Design the door that closes a field robot's battery bay and comes out together with the battery. The opening in the hull's side is 180 mm wide and 130 mm high, centred 180 mm above the ground; the side runs from 100 to 260 mm, its outer 6 mm rounded at top and bottom. Door and battery leave sideways between two 250 mm tyres, whose axles lie 223 mm either side of the opening's middle and 125 mm up. The 13.5 kg battery has four M6 bosses at ±45 mm, 155 and 205 mm up. Outside, four pillars for a side cover stand on 11 mm spigots, 2.5 mm long, at ±60 / 128 and ±76 / 230 mm. A 3 mm foam gasket, squeezed to 2 mm, keeps out rain and mud. Sixty a year.

The tyres decide the outline. At axle height they leave 98 mm either side of the middle, so the lower part of the door is 96 mm to each side. That clears them by 2 mm and still laps the opening by 6 mm. Higher up the tyres curve away, and the door widens to 112 mm. Only there is room for its own four screws, at ±102 mm, beside the opening. The price is a lower edge that no screw presses on the foam; its seal needs a water test.

From 106 to 254 mm high, the door stays on the flat of the hull's side.

It is laser-cut from 4 mm 5052-H32, tumbled and powder-coated. The 2.5 mm spigots end inside that thickness, so a screw and washer from behind pull each pillar tight. Clearance holes of 6.6 mm take the battery's M6 screws, which makes door and battery one drawer.

The model, in build123d:

```python
"""Battery door."""

from build123d import *

BOTH = (1, -1)
CLEAR = {3: 3.4, 4: 4.5, 5: 5.5, 6: 6.6, 8: 9}
COVER_POSTS = [(s * x, z) for x, z in ((60, 128), (76, 230)) for s in BOTH]
HULL_Z = 100
HULL_H = 160
BATTERY_Z = HULL_Z + HULL_H / 2
BATTERY_SCREWS = [(sy * 45, BATTERY_Z + sz * 25) for sz in BOTH for sy in BOTH]
DOOR = [(96, 106), (96, 164), (112, 198), (112, 254)]
DOOR_T = 4
DOOR_SCREWS = [(s * 102, z) for z in (207, 240) for s in BOTH]


def symmetric(half):
    """A closed outline from its half at +x."""
    return [*half, *((-x, y) for x, y in reversed(half))]


def pierce(d, places):
    """Round holes in the sketch that is being drawn."""
    with Locations(*places):
        Circle(d / 2, mode=Mode.SUBTRACT)


SPIGOT = 11


def door_outline():
    with BuildSketch() as outline:
        Polygon(*symmetric(DOOR), align=None)
        fillet(outline.vertices(), 6)
    return outline.sketch


with BuildPart() as door:
    with BuildSketch():
        add(door_outline())
        for d, places in ((CLEAR[5], DOOR_SCREWS), (CLEAR[6], BATTERY_SCREWS), (SPIGOT + 0.3, COVER_POSTS)):
            pierce(d, places)
    extrude(amount=DOOR_T)

result = door.part
```
